- A light filler inside a hot-pressed fibre propeller blade that turns clockwise seen from above. It supports the skins during the cure and afterwards.
- Distances are from the blade's pivot, where a 25 mm bush sits; the blade ends at 648.
- Blade outside, as distance: chord seen from above, pitch, thickness along the pivot's axis. 70: 67, 10°, 13. 150: 109, 23°, 12.5. 330: 93, 15.5°, 9. 550: 60, 10.5°, 5.
- The fibre skin over it needs 4.5 mm each side up to 70, running down to 1.5 at 150 and beyond.
- Fibre loops round the bush carry all the pull, and their two legs run along the root's edges. Leading and trailing edges must be solid fibre.
- Hot-press pressure and heat; later, 2,800 rpm.
- 800 a year.

The core carries no pull, so weight and stiffness under the press decide. I choose rigid PMI foam of about 110 kg/m³, which keeps its shape in a hot cure. It is foamed in a shut mould parted along the blade's camber line, so the twisted shape needs no machining.

Near the pivot it is a narrow tongue, about 11 mm wide and 4 thick, between the legs of the fibre loop. Its end is cut to the bush seat's 25.04 mm diameter.

Outboard it widens to about half the chord, narrows again towards its end, and follows the blade's surface, less the skin: roughly 9.3 mm thick at 150, along the pivot's axis. It starts behind the nose and stops well short of the trailing edge, so both are solid fibre.

The skin is taken off square to the blade's surface, above and below. Taken off along the pivot's axis, it would have too little room where the blade is steep: at 150 as little as 1.3 mm instead of 1.5. This thins the core there by up to 0.2 mm a side.

It ends at 500 mm. By 550 the blade is 5 mm thick, and two skins would leave only 2 mm of foam, too frail to handle.

The part in build123d (millimetres):

```python
"""Blade core CW."""

import math
from bisect import bisect
from functools import cache
from build123d import *

PROP_R = 700
PIVOT_R = 52
POST_D = 22
ROOT_R = 34.5
BLADE_ROWS = [  # from the pivot: leading edge, trailing edge, pitch, thickness
    (6, 26, -26, 0, 13), (24, 26, -26, 0, 13), (45, 27, -29, 2, 13), (70, 30, -37, 10, 13), (105, 36, -55, 20, 13), (150, 42, -67, 23, 12.5), (230, 41, -65, 19.5, 11),
    (330, 36, -57, 15.5, 9), (440, 30, -48, 12.5, 7), (550, 23, -37, 10.5, 5), (620, 16, -30, 9.5, 3.8), (PROP_R - PIVOT_R, 4, -24, 9, 2.6),
]
BLADE_EDGE = 1
BLADE_CAMBER = 0.02
BLADE_CREST = 0.2
NECK_EDGE, NECK_BLEND = 10, (36, 130)  # the neck's flanks, and the stretch over which its section turns into the aerofoil
CORE_ROWS = [(6, 0.42, 0.58), (38, 0.42, 0.58), (70, 0.28, 0.48), (102, 0.14, 0.47), (150, 0.08, 0.6), (260, 0.08, 0.56), (500, 0.12, 0.33)]  # from the pivot: the part of the chord that the foam fills; its tongue lies between the legs of the root's loop
BLADE_SKIN, ROOT_SKIN, PLY_DROP = 1.5, 4.5, (70, 150)  # the laminate over the core and over its tongue, and the stretch over which the root's extra plies run out
BLADE_BUSH = (25, POST_D, 12)  # outside, bore and length, with the diameters of ISO 3547
BUSH_SEAT = BLADE_BUSH[0] + 0.04
BLADE_CONE = 1.5  # the blades rise outward, so that their spin takes the thrust's bending off the neck


def steps(a, b, count):
    return [a + (b - a) * k / count for k in range(count + 1)]


def through(rows, place):
    """The smooth curve through rows of (place, value)."""
    k = min(max(bisect([row[0] for row in rows], place) - 1, 0), len(rows) - 2)
    slope = lambda i: (lambda a, b: (b[1] - a[1]) / (b[0] - a[0]))(rows[max(i - 1, 0)], rows[min(i + 1, len(rows) - 1)])
    h = rows[k + 1][0] - rows[k][0]
    t = (place - rows[k][0]) / h
    return (1 - t) ** 2 * ((1 + 2 * t) * rows[k][1] + t * h * slope(k)) + t * t * ((3 - 2 * t) * rows[k + 1][1] + (t - 1) * h * slope(k + 1))


def ramp(t, r):
    """Nothing below zero and t above it, with the corner rounded."""
    return (t + math.hypot(t, r)) / 2


def ease(t):
    t = min(max(t, 0), 1)
    return t * t * (3 - 2 * t)


def blade_line(s, f):
    """y, the height of the camber line and half the thickness, at s from the pivot and the fraction f of the chord."""
    lead, trail, pitch, thick = (through([(row[0], row[k]) for row in BLADE_ROWS], s) for k in range(1, 5))
    y, foil = lead + (trail - lead) * f, ease((s - NECK_BLEND[0]) / (NECK_BLEND[1] - NECK_BLEND[0]))
    aerofoil = BLADE_EDGE + (thick - BLADE_EDGE) * math.sqrt(f / BLADE_CREST) * ((1 - f) / (1 - BLADE_CREST)) ** 2
    neck = thick - (thick - NECK_EDGE) * (2 * f - 1) ** 4
    camber = BLADE_CAMBER * (lead - trail) * 4 * f * (1 - f) * foil
    rise = ramp(s - ROOT_R, 4) * math.tan(math.radians(BLADE_CONE))
    return y, rise + y * math.tan(math.radians(pitch)) + camber, (neck + (aerofoil - neck) * foil) / 2


BLADE_STATIONS = [BLADE_ROWS[0][0], 12, *steps(BLADE_ROWS[0][0], 150, 9)[1:-1], *steps(150, 590, 8), 615, 635, BLADE_ROWS[-1][0]]
CHORD_STEPS = [0, 0.025, 0.07, 0.15, 0.28, 0.45, 0.65, 0.85, 1]


def skin_depth(s, f, up, skin):
    """How deep the skin reaches along the pivot's axis, when it is measured square to the blade's upper or lower surface."""
    surface = lambda s, f: (lambda y, z, half: Vector(s, y, z + up * half))(*blade_line(s, f))
    normal = (surface(s + 1e-3, f) - surface(s - 1e-3, f)).cross(surface(s, f + 1e-3) - surface(s, f - 1e-3)).normalized()
    return skin / abs(normal.Z)


def blade_chord(s, core=False):
    """Along the camber line of the blade or of its core: y, z and half the thickness."""
    start, end = (through([(row[0], row[k]) for row in CORE_ROWS], s) for k in (1, 2)) if core else (0, 1)
    skin = ROOT_SKIN + (BLADE_SKIN - ROOT_SKIN) * ease((s - PLY_DROP[0]) / (PLY_DROP[1] - PLY_DROP[0])) if core else 0
    line = []
    for f in steps(start, end, 1) and [start + (end - start) * step for step in CHORD_STEPS]:
        y, z, half = blade_line(s, f)
        over, under = (skin_depth(s, f, up, skin) for up in (1, -1)) if core else (0, 0)
        line.append((y, z + (under - over) / 2, half - (over + under) / 2))
    return line


def blade_stations(core=False):
    return steps(CORE_ROWS[0][0], CORE_ROWS[-1][0], 22) if core else BLADE_STATIONS


def blade_section(s, core):
    line = blade_chord(s, core)
    upper, lower = ([Vector(s, y, z + up * half) for y, z, half in line] for up in (1, -1))
    nose, tail = (Edge.make_three_point_arc(upper[k], Vector(s, line[k][0] + out * 0.6 * line[k][2], line[k][1]), lower[k]) for k, out in ((0, 1), (-1, -1)))
    run = [f**0.75 for f in CHORD_STEPS]
    return Wire([Edge.make_spline(upper, parameters=run), tail, Edge.make_spline(lower, parameters=run), nose])


def blade_loft(core=False):
    return Solid.make_loft([blade_section(s, core) for s in blade_stations(core)])


@cache
def make_blade_core_ccw():
    with BuildPart() as core:
        add(blade_loft(True))
        Hole(BUSH_SEAT / 2)
    return core.part


result = mirror(make_blade_core_ccw(), Plane.XZ)
```
